- Pulls the movable rear jaw of a wood clamp toward the fixed front jaw with 13.3 kN.
- Datum: the front jaw's face. Distances run back from it, with the clamp nearly closed.
- Front: a 20 mm screw of weldable steel pulls on the bar's centre line, its inner end at 105 mm. A spring on the screw needs the first 55 mm free.
- A fixed 12 mm pin at 192 mm must stop the bar after 5 mm of closing and 35 mm of opening.
- Rear jaw: a tooth 19 mm wide and 14 mm long, its pulled end 110 mm behind the jaw's face. It must engage for any panel from 200 to 750 mm wide.
- Tail: guided in a slot 38 x 9 mm, from 980 to 988 mm.
- Space between the rails: 38 mm.
- 3,600 a year.

All the features can lie in one plane, so the bar is a laser-cut strip of 8 mm S355, 36 x 934 mm, with no milling.

The screw moves the bar 40 mm in all. Notches every 32 mm therefore leave no width that falls between two of them. There are 23, each 20 x 14.6 mm, which gives the tooth 1 mm sideways and 0.6 mm lengthwise. They cover panels from 120 to 824 mm.

Beside a notch 2 x 8 x 8 mm of steel remains: 13.3 kN on 128 mm² is 104 MPa. The tooth bears on 19 x 7.4 mm, between the chamfers, with about 95 MPa.

A slot 52 mm long and 12.5 mm wide lets the 12 mm pin stop the bar both ways. At the front a 20.2 mm slot, 50 mm deep, takes the screw, which is welded in, so the pull runs along the bar's middle. The cut edges have a 0.3 mm chamfer.

CAD program (CadQuery, mm):

```python
"""Draw bar. Its tail end lies on y = 0, 989 mm behind the front jaw's face, and it runs toward that jaw along -y.

BAR_R0, SCREW_TIP, FIRST_NOTCH and DOG_R count toward the front jaw from a point 1300 mm behind its face.
"""

import cadquery as cq

EDGE_BREAK = 0.3  # on the cut edges of pieces that are too large for the tumbler
SCREW_D = 20
SCREW_L = 200
SCREW_TIP = 1395
BAR_R0, BAR_L, BAR_W, BAR_T = 311, 934, 36, 8
NOTCH_PITCH, NOTCH_L, NOTCH_W, NOTCHES, FIRST_NOTCH = 32, 14.6, 20, 23, 366
OPENING, CLOSING = 35, 5  # the jaw's travel each way, over one notch in all; closed, the screw ends flush with its nut
DOG_R = 1108
DOG_D = 12
DOG_PLAY = 0.5

notches = [(0, BAR_R0 - FIRST_NOTCH - k * NOTCH_PITCH - NOTCH_L / 2) for k in range(NOTCHES)]
half = [(BAR_W / 2, 0), (BAR_W / 2, -BAR_L), (SCREW_D / 2 + 0.1, -BAR_L), (SCREW_D / 2 + 0.1, BAR_R0 + SCREW_L - SCREW_TIP)]

result = (
    cq.Workplane("XY")
    .polyline(half + [(-x, y) for x, y in half[::-1]])
    .close()
    .pushPoints(notches)
    .rect(NOTCH_W, NOTCH_L)
    .pushPoints([(0, BAR_R0 - DOG_R - (OPENING - CLOSING) / 2)])
    .slot2D(OPENING + CLOSING + DOG_D, DOG_D + DOG_PLAY, 90)
    .extrude(BAR_T)
    .faces("|Z")
    .edges()
    .chamfer(EDGE_BREAK)
)
```
